The pin joins a tilt cylinder's rod to a crank, and it is held at one end only. The crank is a 15 mm plate with a 16 mm hole; take its inner face as datum. The rod's knuckle, 16 mm wide with a 16 mm bore, runs outside the crank, centred 32.5 mm from the datum.

The cylinder pushes and pulls with up to 3.1 kN while the crank turns through 90 degrees. The knuckle must come off without disturbing the pin's seat in the crank. Standard M12 lock nuts with their 24 mm washers, and 16 mm washers and circlips, are at hand, and there is room for a nut on the inner side. Two a year.

The pin is a cantilever, so its seat matters most. A 32 mm collar, 9 mm thick, bears on the crank's outer face, and an M12 lock nut on the inner side draws it hard down. Under the nut goes an M12 washer, 24 mm across: the nut's own face, 18 mm at most, would barely overlap the 16 mm hole and would sink into its edge. The 15.96 mm pilot in the hole ends 3 mm short of the datum, so the nut clamps the plate and not the pin's own step.

From the load to the crank's face is 17.5 mm: 3.1 kN makes 54 N m there, or about 137 MPa in the 16 mm section. 42CrMo4 carries that with room for reversing loads.

The journal beyond the collar is 20 mm long up to the circlip's groove. It takes the 16 mm knuckle and a 3 mm washer, with 1 mm of play. Two flats on the collar, 27 mm across, hold the pin while the nut is tightened. It is turned from bar, and only the flats are milled.

CAD program (CadQuery, mm):

```python
"""Knuckle pin."""

import cadquery as cq

SLIP = 0.04  # g6 pin in an H7 hole
TILT_T = 15
KNUCKLE_D = 16
KNUCKLE_COLLAR, KNUCKLE_FLATS, KNUCKLE_THREAD_L = (32, 9), 27, 21  # the nut draws the pin's collar hard against the crank
KNUCKLE_CLIP, KNUCKLE_CLIP_Z = (15.2, 1, 1.1), 44  # DIN 471: groove diameter, clip, groove width; from the crank's inner face


def make_knuckle_pin():
    """From the crank's inner face. Its pilot ends 3 short of that face, so the nut clamps the crank."""
    d, (collar, long), (groove, _, wide), clip = KNUCKLE_D - SLIP, KNUCKLE_COLLAR, KNUCKLE_CLIP, KNUCKLE_CLIP_Z
    thread = (
        cq.Workplane("XY", origin=(0, 0, -KNUCKLE_THREAD_L))
        .circle(12 / 2)
        .extrude(KNUCKLE_THREAD_L + 3)
        .faces("<Z").edges().chamfer(1)
    )
    shank = (
        cq.Workplane("XY", origin=(0, 0, 3))
        .circle(d / 2)
        .extrude(clip + 4 - 3)
        .faces("<Z").edges().chamfer(0.5)
        .faces(">Z").edges().chamfer(1)
    )
    clip_groove = (
        cq.Workplane("XY", origin=(0, 0, clip))
        .circle(d / 2 + 1)
        .circle(groove / 2)
        .extrude(wide)
    )
    collar_disc = (
        cq.Workplane("XY", origin=(0, 0, TILT_T))
        .circle(collar / 2)
        .extrude(long)
        .edges("%CIRCLE").chamfer(0.5)
    )
    flats = (
        cq.Workplane("XY", origin=(0, 0, TILT_T))
        .rarray(KNUCKLE_FLATS + 10, 1, 2, 1)
        .rect(10, collar)
        .extrude(long)
    )  # spanner flats
    return shank.cut(clip_groove).union(thread).union(collar_disc).cut(flats)


result = make_knuckle_pin()
```
